Job: the front cross member of a walking robot's pelvis. Two battery cases slide onto it from its ends.

Measure x from the middle and z from the hip roll axes.
- Each case is 80.4 mm long. Its hooks clasp edges at z = 11 and 36 and leave 6.6 mm for the thickness. The cases must pass along the whole front face.
- A divider 12 mm thick stands between them, with a tab 10 mm high at z = 27.
- Behind, a 6 mm deck enters with tabs 12 mm wide at x = ±39, z = 17.
- An end block closes each end with M3 screws along x, at z = 18 and 30.
- A switch box hangs behind on M3 screws at x = -66, z = 17.5 and 29.5.

A slap of 50 N on the switch, at z = -8.5, twists the beam by 1.6 N m between the box and the nearer deck tab. Each loaded case weighs about 0.1 kg. Quantity: ten a year, for indoor use.

Two cases, the divider and some sliding room make the beam 174 mm long. The hooks fix its height at 25 mm and allow 6 mm sheet. It is clear acrylic, cut by laser.

The twist decides where material may go. Between the box and the deck tab the bar stays solid: 1,600 / (0.28 × 25 × 6²) = 6.3 MPa of shear. The three windows, all 15 mm high, lie between the deck tabs and in the other end. They leave 5 mm above and below.

Acrylic takes threads badly, so each end has two T-slots. Each is 9 mm deep for its M3 screw, and a square nut sits behind 4 mm of sheet.

The box's holes are drilled 3.4 mm and counterbored 6.2 × 2 mm from the front, so the cases slide over the screw heads. Deck and divider go into closed slots with 0.1 mm a side for cement.

The part in FreeCAD (millimetres):

```python
"""Beam. The battery cases slide onto it from its ends. Drawn flat: y here is the brief's z, and +z faces the front"""

import FreeCAD as App
import Part
from FreeCAD import Vector

THICK = 6
BLOCK = 12
GAP = 0.1
WEB = 3
M3_SNUG = 3.2
M3_CLEAR = 3.4
SQUARE_NUT, T_BRIDGE, T_DEPTH = (1.8, 5.5), 4, 9     # DIN 562 M3 nut in a T-slot
BEAM_WINDOWS = [*((side * 19.5, 23.5, 19, 15) for side in (-1, 1)), (61.5, 23.5, 25, 15)]     # the end that carries the switch box is solid
DECK_Z = 17
DECK_HALF = 45
DECK_TAB = 12
DECK_TAB_X = DECK_HALF - DECK_TAB / 2     # the tabs lie flush with the deck's ends
BEAM_HALF = 87
BEAM_Z = (11, 36)
END_SCREW_Z = (18, 30)
DIVIDER_TAB_Z = 27
DIVIDER_TAB = 10
BOX_AT = (-66, -48.5, -8.5)
BOX_SCREW_Z = (17.5, 29.5)
HEAD_ROOM = (6.2, 2)             # sinks a screw's head below the face of beam or deck, across and deep


def span(x0, x1, y0, y1):
    """A block between two corners, as thick as the beam."""
    return Part.makeBox(abs(x1 - x0), abs(y1 - y0), THICK, Vector(min(x0, x1), min(y0, y1), -THICK / 2))


def slots(centres, width, height):
    """Slots for tabs of that size."""
    dx, dy = width / 2 + GAP, height / 2 + GAP
    return [span(x - dx, x + dx, y - dy, y + dy) for x, y in centres]


def windows(*openings):
    cutters = []
    for x, y, width, height in openings:
        block = span(x - width / 2, x + width / 2, y - height / 2, y + height / 2)
        corners = [e for e in block.Edges if e.BoundBox.ZLength > THICK / 2]
        cutters.append(block.makeFillet(WEB, corners))
    return cutters


def t_slots(mouths):
    """A slot for an M3 screw, crossed by a snug one for its square nut."""
    high, wide = (size + GAP for size in SQUARE_NUT)
    cutters = []
    for x, y, way in mouths:
        cutters.append(span(x, x - way * T_DEPTH, y - M3_SNUG / 2, y + M3_SNUG / 2))
        cutters.append(span(x - way * T_BRIDGE, x - way * (T_BRIDGE + high), y - wide / 2, y + wide / 2))
    return cutters


def sunk_holes(centres):
    cutters = []
    for x, y in centres:
        cutters.append(Part.makeCylinder(M3_CLEAR / 2, THICK, Vector(x, y, -THICK / 2)))
        cutters.append(Part.makeCylinder(HEAD_ROOM[0] / 2, HEAD_ROOM[1], Vector(x, y, THICK / 2 - HEAD_ROOM[1])))
    return cutters


BEAM_MOUTHS = [(way * BEAM_HALF, z, way) for way in (-1, 1) for z in END_SCREW_Z]
BOX_HOLES = [(BOX_AT[0], z) for z in BOX_SCREW_Z]

beam = span(-BEAM_HALF, BEAM_HALF, *BEAM_Z)
cutters = slots([(side * DECK_TAB_X, DECK_Z) for side in (-1, 1)], DECK_TAB, THICK)
cutters += slots([(0, DIVIDER_TAB_Z)], BLOCK, DIVIDER_TAB)
cutters += windows(*BEAM_WINDOWS)
cutters += t_slots(BEAM_MOUTHS)
cutters += sunk_holes(BOX_HOLES)
for cutter in cutters:
    beam = beam.cut(cutter)

result = beam.removeSplitter()
Part.show(result)
```
